In a pneumatic actuator, a rack reaches out from each piston along the cylinder wall, and the pinion's teeth push it outward. A shoe behind the rack must carry that push and slide on the wall.

- Cylinder: 200 mm bore, anodised.
- Rack's back: a turned land, 97 mm radius about the same axis, 55 mm long.
- Centred in that land is a deep recess, 33 mm wide, 47 mm long, with 5 mm corners and 1.5 degrees of draft. Ribs 4 mm wide flank it, with open recesses beyond them.
- Push: up to 9.7 kN. Stroke: up to 70 mm, both ways.
- Greased for life, -20 to +80 C.
- The shoe is laid in place before the piston enters the cylinder, with no tools.
- Two per actuator, 4,000 a year.

The land and the bore leave 3 mm between them, and the shoe fills 2.85 mm of it: 97 mm radius inside, 99.85 mm outside. Moulded acetal slides well on the anodised wall and follows both curves without machining.

It is 54 mm long and 41 mm wide, which covers the recess and both 4 mm ribs. Only that border is backed by metal, about 700 mm², so the full 9.7 kN puts roughly 14 MPa on it. Acetal bears that.

A lip drops 5 mm into the recess and carries the sliding force in both directions, so no screw or glue is needed. It has about 1 mm of play and the recess's own draft, so it drops in by hand. The lip is a hollow frame with 2 mm walls, which avoids a thick lump that would sink as it cools.

CAD program (build123d, mm):

```python
"""Rack pad. A curved shoe for the rack's back; its lip stands in the recess centred in the land, here called the middle bay."""

from build123d import *

BORE_D = 200
BUSH_PLAY = 0.3
BAY_L = 47
BAY_Y, BAY_W, BAY_R, BAY_DRAFT = 37, 33, 5, 1.5
PAD_L, PAD_W, PAD_LIP_T, PAD_LIP_H, PAD_PLAY = 54, 2 * BAY_Y - BAY_W, 2, 5, 1  # the pad lies on the ribs round the middle bay
PAD_SEAT_R = 97
BORE_R = BORE_D / 2


def drafted(outline, height, angle, edge_r=0):
    """A flat outline raised from z = 0, its walls leaning in by angle and its top edge rounded."""
    with BuildPart() as block:
        extrude(outline, amount=height, dir=(0, 0, 1))
        draft([face for face in block.faces() if abs(face.normal_at().Z) < 0.1], Plane.XY, angle)
        if edge_r:
            fillet(block.faces().sort_by(Axis.Z)[-1].edges(), edge_r)
    return block.part


def rounded_rectangle(width, length, radius):
    with BuildSketch() as outline:
        RectangleRounded(width, length, radius)
    return outline.sketch


crown = (BORE_D - BUSH_PLAY) / 2
lip_w, lip_l, lip_h, lip_root = BAY_W - PAD_PLAY, BAY_L - PAD_PLAY, PAD_LIP_H + 1, -PAD_SEAT_R - 1
with BuildPart() as pad:
    with Locations(Plane.YZ.offset(lip_root)):
        add(drafted(rounded_rectangle(lip_w, lip_l, BAY_R), lip_h, BAY_DRAFT))
        with Locations(Pos(0, 0, lip_h) * Rot(180, 0, 0)):
            inside = rounded_rectangle(lip_w - 2 * PAD_LIP_T, lip_l - 2 * PAD_LIP_T, BAY_R - PAD_LIP_T)
            add(drafted(inside, lip_h, BAY_DRAFT), mode=Mode.SUBTRACT)
    with BuildSketch(Plane.XY):
        Circle(crown)
        Circle(PAD_SEAT_R, mode=Mode.SUBTRACT)
        Rectangle(BORE_R + 1, PAD_W, align=(Align.MAX, Align.CENTER), mode=Mode.INTERSECT)
    extrude(amount=PAD_L / 2, both=True)

result = pad.part
```
